It closes the rear of a laser enclosure on a granite table and lets the fibres and water through.

Sizes in mm, from the table top and the machine's centre line. Depth is from the wall's inner face.

- Side walls: outer faces 535 from centre at the table, leaning in by 6°, 605 high. Their rear flanges are 40 wide, with M4 nuts along their middle at 100, 300 and 500 up.
- The side walls' own feet fill the table's corners from 495 outward.
- Table threads: M6, at −340, 0 and 340, 18 inside.
- Two fibre couplers with M22 threads, at ±215, 230 up.
- Two water fittings with M10 threads, at ±72, 313 up.
- The hood's back passes 15 behind; a brush along the top edge fills the gap.
- No laser light may pass. Load: pull on fibres and hoses.
- Yearly need: 12.

The wall is one sheet of 2 mm DC01, laser cut, with a single bend for the foot. Steel stops the light, and 2 mm is stiff enough between the two side walls, which hold it at six points.

Its outline follows the leaning walls: 1,068 mm wide at the foot and 943 mm at the top, 605 mm high. At the bottom it stops 0.4 mm inside the side walls' outer faces.

The foot turns inward, onto the table's threads, and leaves the space behind free for the hood. It is only 988 mm long, so that it ends short of the side walls' feet. This leaves a slot up to 1 mm wide and 6 mm high in each lower corner, which would let stray laser light out if it stayed open. Both slots are filled from behind with black sealant over their full height, once the wall is tightened and before the laser is first fired. The sealant is coloured with carbon black, since some other blacks let infrared laser light through. Whenever the wall has been off, both slots are filled afresh.

The holes are cut in the flat: 22.5 mm for the fibre couplers, 10.5 mm for the water fittings and 5 mm for the M4 screws. The foot has 8 mm holes for M6, so the wall can shift to meet both side walls before it is tightened.

CAD program (CadQuery, mm):

```python
"""Back wall."""

import math
import cadquery as cq

SIDES = (-1, 1)


def tan(degrees):
    return math.tan(math.radians(degrees))


CLIP_H = 8
STEM_HOLE = 10.5
BUTTON_HOLE = 22.5
SKIN = 2
TABLE = 900
TIE_BAR = 20
TIE_AT = (590, 1195)
TIES = {"left focus": (-215, 4), "yaw motor": (-104, 5), "yaw scale": (-88, 3), "left water": (-72, 4), "left camera": (-58, 5), "top camera": (-44, 5),
        "left gas": (-30, 4), "left contacts": (-15, 2), "cooler": (0, 2), "right contacts": (15, 2), "right gas": (30, 4), "jaws": (44, 4),
        "right camera": (58, 5), "right water": (72, 4), "x forks": (130, 2), "x scale": (150, 3), "x motor": (170, 5),
        "right focus": (215, 4)}  # each lead's place across the machine and its diameter; the wall uses only the two water hoses
TIE_Z = TIE_AT[1] + TIE_BAR / 2 + CLIP_H
WALL_X = 535
WALL_Y = (130, 843)
WALL_H = 605
WALL_D = 40
WALL_LEAN = 6
WALL_ROWS, BACK_BOLTS = (100, 300, 500), [(x, WALL_Y[1] - 18) for x in (-340, 0, 340)]
FIBRE_PORT_X, FIBRE_PORT_Z = 215, 1130
WATER_PORTS = [(TIES[f"{hand} water"][0], TIE_Z) for hand in ("left", "right")]


def shifted(points, du, dv):
    return [(u + du, v + dv) for u, v in points]


def mirrored(points):
    return [(side * x, y) for side in SIDES for x, y in points]


BACK_HOLES = [(WALL_X - WALL_D / 2 - z * tan(WALL_LEAN), z) for z in WALL_ROWS]

top, foot = WALL_X - WALL_H * tan(WALL_LEAN), WALL_X - WALL_D - 1  # the 1 left at each end of the foot is filled with black sealant
leg = 25
diagonal = math.sqrt(0.5)

# The bend and its flat leg, in section
flange = (
    cq.Workplane("YZ")
    .moveTo(SKIN, 2 * SKIN)
    .threePointArc((-SKIN + 2 * SKIN * diagonal, 2 * SKIN - 2 * SKIN * diagonal), (-SKIN, 0))
    .lineTo(-SKIN - leg, 0)
    .lineTo(-SKIN - leg, SKIN)
    .lineTo(-SKIN, SKIN)
    .threePointArc((-SKIN + SKIN * diagonal, 2 * SKIN - SKIN * diagonal), (0, 2 * SKIN))
    .close()
    .extrude(foot, both=True)
)
bolt_holes = (
    cq.Workplane("XY")
    .pushPoints(shifted(BACK_BOLTS, 0, -WALL_Y[1]))
    .circle(8 / 2)
    .extrude(SKIN)
)

wall = (
    cq.Workplane("XZ")
    .polyline([(-WALL_X + 1, 3 * SKIN), (-foot, 3 * SKIN), (-foot, 2 * SKIN), (foot, 2 * SKIN), (foot, 3 * SKIN), (WALL_X - 1, 3 * SKIN),
               (top, WALL_H), (-top, WALL_H)])
    .close()
    .extrude(-SKIN)
    .pushPoints(mirrored(BACK_HOLES)).circle(5 / 2).cutBlind(-SKIN)
    .pushPoints(mirrored([(FIBRE_PORT_X, FIBRE_PORT_Z - TABLE)])).circle(BUTTON_HOLE / 2).cutBlind(-SKIN)
    .pushPoints(shifted(WATER_PORTS, 0, -TABLE)).circle(STEM_HOLE / 2).cutBlind(-SKIN)
    .union(flange)
    .cut(bolt_holes)
)

result = wall
```
